Two plates under a crane's boom hold the pin of the lifting ram between them, so 4,800 are needed a year. The pin is 24 mm, centred 26 mm below the boom's flat underside. The rod's eye between the plates is 32 mm wide. Together the plates take 95 kN with the boom right down, pushing into the boom and toward its pivot at 26 degrees to its length, and 52 kN at 48 degrees toward the tip with the boom fully up. Under the boom, the shoulders of 8 mm stiffening plates end 60 mm before and behind the pin, and can be welded to the lugs. Between the lugs, a 34 mm wide tongue on each plate runs on to 25 mm from the pin and spaces them.

Each lug takes half of 95 kN. In 12 mm S355 plate the pin bears with 47.5 kN / (24 x 12) = 165 MPa. Thicker lugs would lengthen the pin's span and bend it more.

Most of the force runs along the boom, so the lug is a trapezium: 120 mm long at the weld, 50 mm at its tip and 50 mm high. The root just meets the stiffening plates on both sides, and its sloping ends leave a groove there for the butt weld.

The ram always pushes toward the boom, so the edge beyond the pin is lightly loaded, and 12 mm of metal is enough there. The hole is 24.5 mm, with play for the coat. The lower corners are rounded to 10 mm. It is laser-cut, tumbled, welded on and powder-coated.

The part in OpenSCAD (millimetres):

```openscad
// Boom lug.

$fn = 96;

LUG = 12;
CORNER_R = 5;
PIVOT_HOLE = 24.5;
ROD_UNDER = 26;
BOOM_LUG = [120, 50, 50];

root = BOOM_LUG[0];
tip = BOOM_LUG[1];
height = BOOM_LUG[2];

eps = 0.01;

// Tapered plate outline, with the two corners at the tip rounded
module outline() {
    r = 2 * CORNER_R;
    lean = atan((root - tip) / 2 / height);  // of the sides, from the Y axis
    cx = tip / 2 - r / tan((90 + lean) / 2);
    cy = ROD_UNDER - height + r;
    steps = 24;

    right = [
        for (i = [0 : steps])
            let (a = -90 + (90 - lean) * i / steps)
            [cx + r * cos(a), cy + r * sin(a)],
        [root / 2, ROD_UNDER]
    ];
    left = [for (i = [len(right) - 1 : -1 : 0]) [-right[i][0], right[i][1]]];

    polygon(concat(right, left));
}

difference() {
    linear_extrude(height = LUG, center = true)
        outline();
    cylinder(d = PIVOT_HOLE, h = LUG + 2 * eps, center = true);
}
```
